In an air pressure regulator a diaphragm pushes this valve member down to let air through. Sizes in mm, heights from the valve seat.
- Seat: the lower edge of a 6.5 bore. A nitrile ring, 1.6 thick, is cured onto this part and closes the seat from below, squeezed 0.2.
- Guide: 3.0 bore, from +11 to +17.
- Diaphragm: carries a 90° conical relief seat, 2.9 wide at its mouth, narrowing to a 1.5 hole. The mouth is at +18.5 when the valve is shut. This part's end must close it.
- Return spring: 4.6 bore, 5.8 outside, upper end at -2.9 when shut; 10 N when open.
- Room: 13 wide down to -3, then 10.4.
- Stroke 1.5; at least 24 mm² for the air when open.
- Supply 16 bar, outlet possibly empty.
- Wet air, 5 to 45 °C. 20,000 are needed yearly.

This is a slender round part that has to slide, seal with both head and tip and stand in wet air. I turn it from brass bar: it cuts freely, doesn't rust, and stem and head come out concentric.

The 2.9 mm stem has 0.1 mm of play in its guide. Its end is a 90° cone that closes the relief seat. With an empty outlet, 33 mm² x 1.6 MPa = 53 N and the spring's 10 N load the stem to 63 N / 6.6 mm² = 10 MPa.

The head is 8.5 mm wide, so the rubber overlaps the seat by 1 mm all round, while about 28 mm² stays open beside it in the 10.4 mm bore. The rubber fills a 3 mm neck under a 4 mm collar, which holds it in addition to the bond. Fully open, this collar lies below the seat; only the stem stands in the 6.5 mm bore and leaves 26.6 mm².

A 4 mm tail centres the return spring.

The part in FreeCAD (millimetres):

```python
"""Poppet, tip up. Its z = 0 is the head's face under the rubber, 1.4 mm below the valve seat when shut.

CHAMBER_Z, SEAT_Z and POPPET_Z count from the axis of the regulator's ports, 7.5 mm above the seat.
"""

import FreeCAD as App
import Part
from FreeCAD import Vector

CHAMBER_Z = 9.5
SEAT_Z = -7.5
GUIDE_D = 3
SQUEEZE = 0.2
STROKE = 1.5
STEM_D, POPPET_D, POPPET_T, SEAL_T, SEAL_BORE, TAIL_D, TAIL_LENGTH = GUIDE_D - 0.1, 8.5, 1.5, 1.6, 3, 4, 2.5
POPPET_Z = SEAT_Z + SQUEEZE - SEAL_T
STEM_TOP = CHAMBER_Z + STROKE - POPPET_Z


def turned(*outline):
    """Revolves corners (diameter, z) about the z axis."""
    points = [Vector(d / 2, 0, z) for d, z in outline]
    section = Part.Face(Part.makePolygon(points + points[:1]))
    return section.revolve(Vector(0, 0, 0), Vector(0, 0, 1), 360)


POPPET = [(1, STEM_TOP + (STEM_D - 1) / 2), (STEM_D, STEM_TOP), (STEM_D, SEAL_T + 1), (TAIL_D, SEAL_T + 0.45), (TAIL_D, SEAL_T), (SEAL_BORE, SEAL_T), (SEAL_BORE, 0),
          (POPPET_D, 0), (POPPET_D, -POPPET_T), (TAIL_D, -POPPET_T), (TAIL_D, -POPPET_T - TAIL_LENGTH)]

poppet = turned((0, POPPET[0][1]), *POPPET, (0, POPPET[-1][1]))

result = poppet
Part.show(result)
```
